- A hollow stub that supports a robot's joint opposite its reducer, at shoulder and elbow. Wires pass through it.
- Two per robot, so 6,000 a year.
- Datum: the fork cheek's outer face, z 0, counting inward along the joint's axis.
- Cheek: bore 49 H7, a spot face 67.6 across, four M4 threads on 59.
- Hub: carries a sealed ball bearing, 45 x 58 x 7, from z 7 to 14. The reducer alone fixes the hub along the axis.
- Harness: 8.6 across and braided, bending as it enters. At the elbow a bracket also reaches through, its outer face 16 from the axis.
- Worst load: half of a 31 kN crash on the shoulder's stop, about 16 kN across the journal.
- It goes in from outside, after the hub is in place.

The bearing's 45 mm bore and the harness pull against each other. I bore the stub to 39 mm, which leaves a journal wall of 3 mm. In a crash that ring of 396 mm² sees 16,000 / 396 = 40 MPa of shear on average. Steel C45 takes this with ease.

Journal, spigot and shoulder are turned in one chucking, so the bearing runs true to the cheek's bore. Both fits have 0.02 mm of play. The bearing can slide on the journal, and the shoulder stops 0.2 mm short of it, so the stub never pushes against the reducer.

The flange is 67 mm across and 4 mm thick, with four plain holes. The harness bends over both ends of the bore. A chamfer would leave two corners at each, and the braid would chafe on them as the joint swings. So the outer mouth has a 2 mm radius, and the inner end one of 1.5 mm. The journal's wall has no room for much more there: 1 mm of flat face is left between that radius and the journal's own 0.5 mm chamfer. The finish is blackened.

The part in FreeCAD (millimetres):

```python
"""Hub trunnion."""

import FreeCAD as App
import Part
from FreeCAD import Vector
import math

CLEAR = {2.5: 2.9, 3: 3.4, 4: 4.5, 5: 5.5, 8: 9}
PLAY = 0.02  # off a pilot's diameter
FLOAT = 0.2  # along the axis, beside a ring or collar that is only shut in
# bore, outer, width
HUB_BEARING = (45, 58, 7)  # 6809
# bearing, bore, spigot, length, flange, thick, pcd, thread
HUB_TRUNNION = (HUB_BEARING, 39, 49, 7, 67, 4, 59, 4)
BORE_RADII = (2, 1.5)  # at the bore's outer mouth and its inner end, where the braided harness bends
UP = Vector(0, 0, 1)


def circle(centre, pcd, count, start=0):
    """The points of a bolt circle."""
    angles = [math.radians(start + 360 * k / count) for k in range(count)]
    return [centre + Vector(pcd / 2 * math.cos(a), pcd / 2 * math.sin(a), 0) for a in angles]


def turned(profile):
    """A profile of (radius, z), revolved about z."""
    points = [Vector(r, 0, z) for r, z in profile]
    face = Part.Face(Part.makePolygon(points + points[:1]))
    return face.revolve(Vector(0, 0, 0), UP, 360)


def trunnion_lines(t):
    """z = 0 on the cheek, the journal toward the hub. The bearing slides on it, as the reducer alone locates the hub along its axis."""
    bearing, bore, spigot, length, flange, thick, pcd, thread = t
    flange, spigot, journal, bore, end = flange / 2, (spigot - PLAY) / 2, (bearing[0] - PLAY) / 2, bore / 2, length + bearing[2]
    shoulder = length - FLOAT
    return ([(flange - 0.5, -thick), (flange, 0.5 - thick), (flange, 0), (spigot, 0), (spigot, shoulder - 0.3), (spigot - 0.3, shoulder),
             (journal, shoulder), (journal, end - 0.5), (journal - 0.5, end)],
            [(bore, -thick), (bore, end)])


def trunnion_features(t):
    """The screw holes, through the flange from its underside."""
    thick, pcd, thread = t[5:]
    return [Part.makeCylinder(CLEAR[thread] / 2, thick + 1, point, UP)
            for point in circle(Vector(0, 0, -thick - 0.5), pcd, 4, 45)]


def rounded(blank):
    """A blank with a radius at either end of its bore."""
    for end, radius in zip((min, max), BORE_RADII):
        rims = [e for e in blank.Edges if isinstance(e.Curve, Part.Circle)]
        z = end(e.CenterOfMass.z for e in rims)
        mouth = min([e for e in rims if abs(e.CenterOfMass.z - z) < 1e-4], key=lambda e: e.Curve.Radius)
        blank = blank.makeFillet(radius, [mouth])
    return blank


outer, inner = trunnion_lines(HUB_TRUNNION)
features = trunnion_features(HUB_TRUNNION)

result = rounded(turned([*outer, *inner[::-1]])).cut(features)
Part.show(result)
```
